- Two of these make one wheel of a tracked robot; the track's guide horns pass between them.
- 44 in each robot, 22,000 a year.
- Centre: a ball bearing of 13 mm outside diameter stands 2 mm out of the hub and locates the disc.
- Three M3 posts, 16 mm long, on an 11 mm radius at 120° hold the two discs apart.
- The wheel's axis stands 23 mm above the track's running face. That face is a plastic lane 2.6 mm wide under each disc.
- Worst load at one point of the rim 125 N a wheel, shared by two discs, at any angle of turn; about 300 rpm.
- Floors, dust and dry soil.

At 22,000 a year a press tool pays for itself. I stamp the disc from 2 mm 5052, which stays inside the 2.6 mm lane. The axis height makes the diameter 46 mm. The bore is 13.1 mm, so the bearing itself centres the disc. Bore and rim are cut in the same station and run true to each other.

Three curved windows between the screw holes save about 1.6 g a disc, some 70 g over the robot, and let soil fall out of the horn channel. They leave a rim 4.5 mm deep. With 62.5 N in the middle of a window, the rim acts as a beam about 25 mm long, fixed at both ends: 62.5 x 25 / 8 over a section modulus of 6.75 mm³ gives about 29 MPa. The window corners are rounded by 1.5 mm.

CAD program (CadQuery, mm):

```python
"""Wheel disc."""

import math
import cadquery as cq

WHEEL_D = 46
DISC_T = 2
POSTS = 3
POST_R = 11
POST_HOLE = 3.2
WINDOW_IN, WINDOW_OUT, WINDOW_ARC, WINDOW_CORNER = 13, 18.5, 68, 1.5
DISC_BORE = 13.1  # centred by the bearing


def polar(r, degrees):
    return (r * math.cos(math.radians(degrees)), r * math.sin(math.radians(degrees)))


def wheel_openings(window_out):
    """Three curved windows between three holes for the posts' screws."""
    window = (
        cq.Workplane("XY")
        .moveTo(*polar(WINDOW_IN, -WINDOW_ARC / 2))
        .lineTo(*polar(window_out, -WINDOW_ARC / 2))
        .threePointArc((window_out, 0), polar(window_out, WINDOW_ARC / 2))
        .lineTo(*polar(WINDOW_IN, WINDOW_ARC / 2))
        .threePointArc((WINDOW_IN, 0), polar(WINDOW_IN, -WINDOW_ARC / 2))
        .close()
        .extrude(DISC_T)
        .edges("|Z")
        .fillet(WINDOW_CORNER)
    )
    openings = (
        cq.Workplane("XY")
        .polarArray(POST_R, 0, 360, POSTS)
        .circle(POST_HOLE / 2)
        .extrude(DISC_T)
    )
    for i in range(POSTS):
        openings = openings.union(window.rotate((0, 0, 0), (0, 0, 1), (180 + 360 * i) / POSTS))
    return openings


disc = (
    cq.Workplane("XY")
    .circle(WHEEL_D / 2)
    .circle(DISC_BORE / 2)
    .extrude(DISC_T)
    .cut(wheel_openings(WINDOW_OUT))
)

result = disc
```
